Fixed foot of a palletizing robot; 200 a year. Datum: centre of the underside, x forward, z up.

- Below: a steel stand with a 640 mm cable bore, eight M24 threads on a 920 mm circle, 8° either side of each diagonal, and two 20 mm pins on that circle at 45° and 225°.
- Above: the slewing reducer. Its 320 mm spigot ends at z = 220; twelve M16 threads on a 270 mm circle are screwed from below. Peak torque 9,800 N m.
- A 100 mm cable tube turns in the middle, in a 125 x 12 mm seal.
- Two end-stop buffers, each 90 mm long on an M8 screw, at z = 251. Each seat lies on the tangent to a 270 mm radius at ±118°, 125 mm beyond that point toward the back. A crash puts 146 kN on one, along the tangent.
- A 240 x 240 mm connector panel at the back, a 205 x 260 mm lid on top of its housing, and four earth lugs inside, each on an M6 screw of its own.
- A mastering gauge, M12 x 1.5 with a 47 mm nose, points at the axis from 151°; its tip stands 244 mm from the axis at z = 325.
- Fork tines of 120 x 50 mm must lift the robot.
- Dusty hall. The maker can't bore above 100 mm, but can grind.

The foot has to be hollow for cables, stiff under the reducer and solid at the stops. One sand casting in ductile iron gives all three, and the iron yields before it breaks if a stop is hit.

A 28 mm flange, 830 mm across, takes the M24 bolts. From it, walls of about 13 mm taper from 756 mm wide to 420 mm under the reducer. The roof there is 30 mm thick between the faces milled for reducer and screw heads; at peak torque each M16 carries 9,800 / 0.135 / 12 = 6 kN sideways.

The 320 mm pilot and the 125 mm seal seat are jig ground, as they are too large to bore. Two drafted bosses, 76 x 60 mm, rise to z = 285 behind the buffers and lead the crash load down into the body. Fork pockets of 140 x 72 mm pass right through, with 10 mm to spare beside each tine. The housing at the back opens behind the panel and at its top, so that hands reach the wiring.

CAD program (CadQuery, mm):

```python
"""Base frame."""

import math
import cadquery as cq

A1_FLANGE, A1_FLANGE_LEN, A1_LENGTH, A1_OUTPUT, A1_TUBE = 480, 85, 125, 320, 100
A1_OUT_CIRCLE, A1_OUT_COUNT, A1_OUT_M, A1_OUT_GRIP = 270, 12, 16, 30
A6_FLANGE = 262
SPIGOT = 5  # depth to which an output sits in its link
PILOT_PLAY = 0.02  # as drawn, for an H7 bore on an h6 spigot
A1_FACE_Z = 345
TOOL_FLANGE_D = 200
CRUSH_L = 72
CRUSH_FLOOR = 8
BUFFER_PROUD = 4
BUFFER_CAP_H = 14
STOP_L = CRUSH_L + BUFFER_CAP_H + BUFFER_PROUD
A1_STOP_ANGLE, A1_BUFFER_R = 118, 270
TRAIL_T = 15
TRAIL_LUG_W = 70
TRAIL_END_PLAY = 1.2  # between the reducer's flange and the stop ring that hangs under it
TRAIL_Z = A1_FACE_Z - A1_FLANGE_LEN - TRAIL_END_PLAY - TRAIL_T
A1_GAUGE_ANGLE = 151
HOLDER_T = 10
HOLDER_LIFT = 10
NOTCH_PIN_RISE = 3
FEELER_GAP = 1
SHORT_NOSE = HOLDER_LIFT + HOLDER_T - NOTCH_PIN_RISE - FEELER_GAP
LONG_NOSE = SHORT_NOSE + (A6_FLANGE - TOOL_FLANGE_D) / 2
A1_GAUGE_Z, FIN_DRAFT = 325, 2
FOOT, FOOT_ROUND, FOOT_T, FOOT_CIRCLE, FOOT_PAIR = 830, 1004, 28, 920, 8
FOOT_WAIST, FOOT_PAD, GATE_Y = 786, 205, 256
OUTPUT_Z = A1_FACE_Z - A1_LENGTH
HEAD_Z = OUTPUT_Z - A1_OUT_GRIP
BASE_TOP = OUTPUT_Z + SPIGOT
BASE_LEVELS = [(20, 756, 270), (182, 590, 240), (BASE_TOP + 4, 420, 205)]  # height, width, corner radius
BASE_WALL = 13
FORK_X, FORK_Z, FORK_W, FORK_H = 165, 120, 140, 72
TOWER_BACK, TOWER_FRONT, TOWER_H, TOWER_FOOT_W, TOWER_TOP_W, TOWER_LEAN = -508, -262, 305, 380, 280, 4
PANEL_W, PANEL_H, PANEL_MID, SHEET = 240, 240, 165, 4
LID_X, LID_L, LID_W = -374, 205, 260
EARTH_BOSS_AT, EARTH_PITCH = (-283, 0, 245), 36  # inside the connector housing
STOP_BOSS_L, STOP_BOSS_W, STOP_BOSS_TOP = 76, 60, 285
FRONT_RIB_RISE, FRONT_RIB_WIDTHS = 12, (36, 22)
EARTH_GRIP = 1 + 0.7  # an earth lug and a toothed washer
PITCH = {6: 1, 8: 1.25}
CLEARANCE = {16: 17.5, 24: 26}
Z = cq.Vector(0, 0, 1)
SIDES = (1, -1)


def oblong(length, width, radius):
    return cq.Sketch().rect(length, width).vertices().fillet(radius)


def lofted(levels, at="XY"):
    """A ruled solid through (length, width, corner radius, x, z) levels."""
    sections = [oblong(length, width, radius).moved(cq.Location((x, 0, z))) for length, width, radius, x, z in levels]
    return cq.Workplane(at).placeSketch(*sections).loft(ruled=True)


def screw_length(m, grip, bite=1.5):
    """The stock length that goes about `bite` diameters into the thread."""
    return min((6, 8, 10, 12, 16, 20, 25, 30, 35, 40, 45, 50), key=lambda length: abs(length - grip - bite * m - 0.1))


def tapped(points, m, thread, pitch=None, depth=None):
    """The room of tapped holes at the points of a workplane; threads are plain, at their major diameter."""
    pitch = pitch or PITCH[m]
    depth = depth or thread + 3 * pitch
    r = (m - pitch) / 2
    hole = (
        cq.Workplane("XZ")
        .polyline([(0, 0), (m / 2, 0), (m / 2, -thread), (r, -thread), (r, -depth), (0, -depth - 0.6 * r)])
        .close()
        .revolve(360, (0, 0, 0), (0, 1, 0))
        .val()
    )
    return points.eachpoint(lambda loc: hole.moved(loc), True)


def tapped_for(points, m, grip):
    return tapped(points, m, math.ceil(screw_length(m, grip) - grip + 1.5 * PITCH[m]))


def drafted(at, way, offset):
    """A face of the base frame that leans in from the vertical."""
    normal = (way + Z * math.tan(math.radians(FIN_DRAFT))).normalized()
    return cq.Plane(at + normal * offset, Z.cross(way), normal)


def buffer_face(side):
    angle = math.radians(side * A1_STOP_ANGLE)
    out = cq.Vector(math.cos(angle), math.sin(angle), 0)
    along = Z.cross(out)
    # the middle of the stop ring's lug where it meets the buffer
    stop = out * A1_BUFFER_R + Z * (TRAIL_Z + TRAIL_T / 2) + along * (side * (TRAIL_LUG_W / 2 + 0.3))
    return drafted(stop, along * -side, -STOP_L)


A1_BUFFER_FACES = [buffer_face(side) for side in SIDES]
A1_GAUGE_WAY = cq.Vector(math.cos(math.radians(A1_GAUGE_ANGLE)), math.sin(math.radians(A1_GAUGE_ANGLE)), 0)
A1_GAUGE_FACE = drafted(A1_GAUGE_WAY * (A1_FLANGE / 2 + NOTCH_PIN_RISE + FEELER_GAP) + Z * A1_GAUGE_Z, A1_GAUGE_WAY, LONG_NOSE)
LEAN = math.radians(TOWER_LEAN)
PANEL_FACE = cq.Plane(
    (TOWER_BACK + PANEL_MID * math.sin(LEAN), 0, PANEL_MID * math.cos(LEAN)),
    (0, -1, 0),
    (-math.cos(LEAN), 0, math.sin(LEAN)),
)
LID_FACE = cq.Plane((LID_X, 0, TOWER_H), (1, 0, 0), (0, 0, 1))
EARTH_FACE = cq.Plane(EARTH_BOSS_AT, (0, 1, 0), (-1, 0, 0))


def foot_outline(z):
    """The foot's edge at a height: four pads with rounded corners, and a waist between them."""
    grow = (FOOT_T - z) * math.tan(math.radians(FIN_DRAFT))
    half, waist, radius = FOOT / 2 + grow, FOOT_WAIST / 2 + grow, FOOT_ROUND / 2 + grow
    corner = math.sqrt(radius**2 - half**2)
    inner = FOOT / 2 - FOOT_PAD - grow * math.tan(math.radians(22.5))
    outer = inner + (FOOT - FOOT_WAIST) / 2
    middle = radius / math.sqrt(2)

    def turn(x, y, quarters):
        for _ in range(quarters):
            x, y = -y, x
        return x, y

    edge = cq.Workplane(origin=(0, 0, z)).moveTo(half, -corner)
    for k in range(4):
        for x, y in [(half, -outer), (waist, -inner), (waist, inner), (half, outer), (half, corner)]:
            edge = edge.lineTo(*turn(x, y, k))
        edge = edge.threePointArc(turn(middle, middle, k), turn(corner, half, k))
    return edge.close().val()


def tower(inset, z0):
    """The connector housing at the back of the foot."""
    levels = []
    for z in (z0, TOWER_H - inset):
        back = TOWER_BACK + z * math.tan(LEAN) + inset
        front = TOWER_FRONT + (TOWER_H - z) / 30 - inset
        width = TOWER_FOOT_W + (TOWER_TOP_W - TOWER_FOOT_W) * z / TOWER_H - 2 * inset
        levels.append((front - back, width, 20 - inset, (front + back) / 2, z))
    return lofted(levels)


def upright(face, width, depth, z0, z1):
    """A boss that rises from z0 to z1 behind a drafted face, at whose height it has this width and depth."""
    at = cq.Plane((face.origin.x, face.origin.y, 0), (-face.zDir.x, -face.zDir.y, 0), (0, 0, 1))
    levels = []
    for z in (z0, z1):
        grow = 2 * (face.origin.z - z) * math.tan(math.radians(FIN_DRAFT))
        levels.append((depth + grow, width + grow, 6, depth / 2, z))
    return lofted(levels, at)


# Outside
base = (
    cq.Workplane(obj=cq.Solid.makeLoft([foot_outline(0), foot_outline(FOOT_T)], True))
    .union(lofted([(width, width, radius, 0, z) for z, width, radius in BASE_LEVELS]))
    .union(tower(0, 0))
    .union(lofted([(60, rib, 8, width / 2 + FRONT_RIB_RISE - 30, z) for (z, width, _), rib in zip(BASE_LEVELS, FRONT_RIB_WIDTHS)]))
)
for face in A1_BUFFER_FACES:
    base = base.union(upright(face, STOP_BOSS_L, STOP_BOSS_W, FORK_Z - FORK_H / 3, STOP_BOSS_TOP))
base = base.union(upright(A1_GAUGE_FACE, 32, 38, FORK_Z, A1_GAUGE_Z + 16))

# Inside
(z0, w0, r0), (z1, w1, r1), _ = BASE_LEVELS
room_levels = [(-30, w0, r0), (z0, w0, r0), (z1 - 10, w1 + 10, r1), (HEAD_Z - 3, w1 - 50, r1)]
earth_boss = cq.Workplane(EARTH_FACE).placeSketch(oblong(4 * EARTH_PITCH, 26, 12)).extrude(-20)
room = (
    lofted([(width - 2.2 * BASE_WALL, width - 2.2 * BASE_WALL, radius - BASE_WALL, 0, z) for z, width, radius in room_levels])
    .union(tower(BASE_WALL, -30))
    .cut(earth_boss)
)
base = base.cut(room)

# Fork pockets, and the openings under the panel and the lid
forks = (
    cq.Workplane(origin=(0, 0, FORK_Z))
    .rarray(2 * FORK_X, 1, 2, 1)
    .box(FORK_W, FOOT, FORK_H)
    .edges("|Y")
    .fillet(14)
)
panel_window = cq.Workplane(PANEL_FACE).workplane(offset=5).placeSketch(oblong(PANEL_W - 44, PANEL_H - 30, 15)).extrude(-30)
lid_window = cq.Workplane(LID_FACE).workplane(offset=5).placeSketch(oblong(LID_L - 30, LID_W - 50, 15)).extrude(-30)
base = base.cut(forks).cut(panel_window).cut(lid_window)

# milled flat where the gate was
base = base.cut(cq.Workplane(origin=(FOOT / 2, GATE_Y, 0)).box(10, 80, FOOT_T, centered=(False, True, False)))

# Seats of the output and of its screw heads; each fit has a lead-in
spigot_r, tube_r, cast_r = (A1_OUTPUT + PILOT_PLAY) / 2, (A1_TUBE + 25) / 2, (A1_TUBE + 10) / 2
output_seat = (
    cq.Workplane("XZ", origin=(0, 0, OUTPUT_Z))
    .polyline([
        (0, 30), (470 / 2, 30), (470 / 2, SPIGOT),
        (spigot_r + 0.8, SPIGOT), (spigot_r, SPIGOT - 0.8), (spigot_r, 0),
        (tube_r + 0.8, 0), (tube_r, -0.8), (tube_r, -12),
        (cast_r, -12), (cast_r, -40), (0, -40),
    ])
    .close()
    .revolve(360, (0, 0, 0), (0, 1, 0))
)
head_seat = cq.Workplane(origin=(0, 0, HEAD_Z)).circle(410 / 2).extrude(-20)
base = base.cut(output_seat).cut(head_seat)

# Plain holes
foot_top = cq.Workplane(origin=(0, 0, FOOT_T))
for side in SIDES:
    base = base.cut(
        foot_top.polarArray(FOOT_CIRCLE / 2, 45 + side * FOOT_PAIR, 360, 4)
        .circle(CLEARANCE[24] / 2)
        .extrude(-FOOT_T - 1, combine=False)
    )
foot_pins = foot_top.polarArray(FOOT_CIRCLE / 2, 45, 360, 2).circle(20.25 / 2).extrude(-FOOT_T - 1, combine=False)
output_holes = (
    cq.Workplane(origin=(0, 0, HEAD_Z))
    .polarArray(A1_OUT_CIRCLE / 2, 180 / A1_OUT_COUNT, 360, A1_OUT_COUNT)
    .circle(CLEARANCE[A1_OUT_M] / 2)
    .extrude(A1_OUT_GRIP + 1)
)
base = base.cut(foot_pins).cut(output_holes)

# Tapped holes
base = (
    base.cut(tapped_for(cq.Workplane(PANEL_FACE).rarray(PANEL_W - 20, (PANEL_H - 20) / 2, 2, 3), 6, SHEET))
    .cut(tapped_for(cq.Workplane(LID_FACE).rarray(LID_L - 30, LID_W - 24, 2, 2), 6, SHEET))
    .cut(tapped_for(cq.Workplane(EARTH_FACE).rarray(EARTH_PITCH, 1, 4, 1), 6, EARTH_GRIP))
    .cut(tapped(cq.Workplane(A1_GAUGE_FACE).pushPoints([(0, 0)]), 12, 14, 1.5, LONG_NOSE))
)
for face in A1_BUFFER_FACES:
    base = base.cut(tapped_for(cq.Workplane(face).pushPoints([(0, 0)]), 8, CRUSH_FLOOR))

result = base
```
